Design the small bevel gear that turns a hobber's table drive through a right angle. The apex where the two shaft axes cross is the datum.

Its mate has 36 straight teeth, module 5, 20° pressure angle and 28 mm face, and must turn at half the pinion's speed. The pinion's shaft is 40 mm in diameter and runs straight through the apex without a shoulder. It has a seat for a 12 × 8 × 36 key centred 97 mm from the apex. A case wall stands 165 mm from the apex on the pinion's side.

Allow 70 N m of torque. The drive runs for hours on end in an oil-splashed case, and wear here shows up as tooth spacing error on the customer's gear. Quantity is 30 a year.

Half speed against 36 teeth gives 18. On a 28 mm face the mean pitch radius is about 39 mm, so 70 N m makes 1.8 kN at the teeth and bends them with roughly 46 MPa. Wear matters more than strength. I choose 31CrMoV9, nitrided for a hard surface with little distortion, and grind the bore afterwards.

The blank is turned and the straight teeth are cut on a five-axis mill.

With a 40 mm bore, the tightest place is at the teeth's small end: only about 4.4 mm remains between tooth root and keyway. The key starts 79 mm from the apex and runs on into the hub.

The shaft offers no shoulder, so the hub is 66 mm in diameter and reaches 125 mm from the apex. That leaves room for an M8 set screw 12 mm from its back, a quarter turn from the keyway. The screw holds the pinion along the shaft.

CAD program (CadQuery, mm):

```python
"""Index pinion."""

import math
import cadquery as cq

FLANK = math.tan(math.radians(20))
BEVELS = (5, 18, 36)
SHAFT_D = 40
KEY = (12, 8, 5, 3.3)  # DIN 6885: wide, high, deep in shaft and in hub
SLIP = 0.02
SIDES = (-1, 1)


def polar(r, degrees):
    return r * math.cos(math.radians(degrees)), r * math.sin(math.radians(degrees))


def flank(module, teeth, backlash, over=1.0):
    """An involute of 20 degrees from root to tip, as (radius, half the tooth's angle)."""
    pitch_r = module * teeth / 2
    base, root, tip = pitch_r / math.hypot(1, FLANK), pitch_r - 1.25 * module, pitch_r + over * module
    involute = lambda r: math.tan(math.acos(base / r)) - math.acos(base / r)
    low, thick = max(base, root), module * math.pi / 2 - backlash
    half = lambda r: math.degrees(thick / 2 / pitch_r + involute(pitch_r) - involute(r))
    return root, [(r, half(r)) for r in (low + (tip - low) * f for f in (0, 0.1, 0.3, 0.6, 1))]


def bevel_teeth(module, teeth, mate, hub, face=28):
    """A straight bevel gear with its apex at the origin; hub is the profile behind the teeth."""
    cone, distance = math.atan2(teeth, mate), module * math.hypot(teeth, mate) / 2
    sin, cos, small = math.sin(cone), math.cos(cone), 1 - face / distance
    back = lambda h, f=1: (f * (distance * sin + h * cos), f * (distance * cos - h * sin))  # h above the pitch line
    toe = back(-1.8 * module, small)
    profile = [(0, toe[1]), toe, back(module, small), back(module), *hub, (0, hub[-1][1])]
    body = cq.Workplane("XZ").polyline(profile).close().revolve(360, (0, 0), (0, 1))

    root, side = flank(module, teeth / cos, 0.3, 1.3)
    spare = module * teeth / cos / 2

    def gap(f):
        def spot(r, degrees):
            u, v = polar(r, degrees)
            x, z = back(u - spare, f)
            return cq.Vector(x, v * f, z)

        a, b = ([spot(r, s * (180 * cos / teeth - h)) for r, h in side] for s in SIDES)
        floor = [spot(root, s * (180 * cos / teeth - side[0][1])) for s in SIDES]
        chain = [b[0], floor[1], floor[0], a[0]]
        return cq.Wire.assembleEdges([
            cq.Edge.makeSpline(a),
            cq.Edge.makeLine(a[-1], b[-1]),
            cq.Edge.makeSpline(b[::-1]),
            *[cq.Edge.makeLine(p, q) for p, q in zip(chain, chain[1:])],
        ])

    space = cq.Workplane(obj=cq.Solid.makeLoft([gap(small - 0.03), gap(1.03)], True))
    for i in range(teeth):
        body = body.cut(space.rotate((0, 0, 0), (0, 0, 1), (180 + 360 * i) / teeth))
    return body


PINION_BACK = 125

gear = bevel_teeth(*BEVELS, [(33, 96), (33, PINION_BACK)])

bore = cq.Workplane("XY").circle(SHAFT_D / 2).extrude(PINION_BACK)
keyway = cq.Workplane("XY").box(
    SHAFT_D / 2 + KEY[3], KEY[0] + SLIP, PINION_BACK, centered=(False, True, False)
)
gear = gear.cut(bore.union(keyway))

# M8, a quarter turn from the keyway
set_screw_hole = cq.Workplane("XZ", origin=(0, 0, PINION_BACK - 12)).circle(8 / 2).extrude(-(33 + 1))
gear = gear.cut(set_screw_hole)

result = gear
```
